Design the ram of a 2-tonne floor jack. Datum is the floor of its cylinder, with the ram fully in.

The bore is 50 mm. A nut closes the cylinder 154 mm from the floor and ends at 176; it guides and seals a 40 mm rod. A 1 mm bypass hole in the cylinder wall, 111 mm from the floor, must be uncovered by the piston seal about 2 mm before the piston reaches the nut. The stroke is 108 mm. Outside, the ram pushes a steel block whose rear face stands at 181 mm and has a 25 mm hole, 23 deep. The piston seal is a bought U-cup, 40 × 50 × 7, and the piston's guide ring is 45 × 50 × 9.5.

Thrust is 93 kN at the rating and 111 kN when the overload valve opens. The rod stands out in workshop dirt and damp. 2,000 a year.

The rod has to stay smooth and free of rust where it passes its seal, so the ram is C45, turned, hard-chromed and ground to 39.92 mm. At 111 kN the rod sees 89 MPa.

The piston is 46 mm long, which with the 108 mm stroke fills the 154 mm. The length also keeps the two guides apart: at full stroke the piston's ring and the nut's are still 35 mm between centres. The U-cup's groove is close to the pressure end, 3 to 11 mm from it, so that its lip passes the bypass 2 mm before the stop. The steel beside the guide ring is 49.7 mm or less, so the ring does the rubbing.

At the front a 24.92 mm spigot, 21 mm long, enters the block's 23 mm deep hole and cannot bottom. The rod's shoulder takes the thrust: 580 mm² inside its chamfer, or 191 MPa at 111 kN.

The part in CadQuery (millimetres):

```python
"""Ram."""

import cadquery as cq

PLAY = 0.08
BORE = 50
ROD_D = 40
PISTON_L = 46
GUIDE_T = 2.5
GUIDE_W = 9.7
PISTON_GUIDE_Z = 14
SEAL_Z = (3, 11)
RAM_L, RAM_SPIGOT_D, RAM_SPIGOT_L = 181, 25, 21


def rod(d, z0, z1):
    """A round step along z."""
    return cq.Workplane("XY", origin=(0, 0, z0)).circle(d / 2).extrude(z1 - z0)


def groove(root, z0, z1):
    """A ring along z, to cut a groove down to the root diameter."""
    return cq.Workplane("XY", origin=(0, 0, z0)).circle(root / 2 + 15).circle(root / 2).extrude(z1 - z0)


ram = (
    rod(BORE - 4, 0, SEAL_Z[1])
    .union(rod(BORE - 0.3, SEAL_Z[1], PISTON_GUIDE_Z + GUIDE_W + 3))
    .union(rod(BORE - 2, SEAL_Z[1], PISTON_L))
    .union(rod(ROD_D - PLAY, PISTON_L, RAM_L))
    .cut(groove(BORE - 10, *SEAL_Z))  # U-cup 40 x 50 x 7
    .cut(groove(BORE - 2 * GUIDE_T - PLAY, PISTON_GUIDE_Z, PISTON_GUIDE_Z + GUIDE_W))  # guide ring
    .faces("<Z or >Z")
    .edges()
    .chamfer(1.5)
    .union(rod(RAM_SPIGOT_D - PLAY, RAM_L, RAM_L + RAM_SPIGOT_L))
    .faces(">Z")
    .edges()
    .chamfer(1.5)
)

result = ram
```
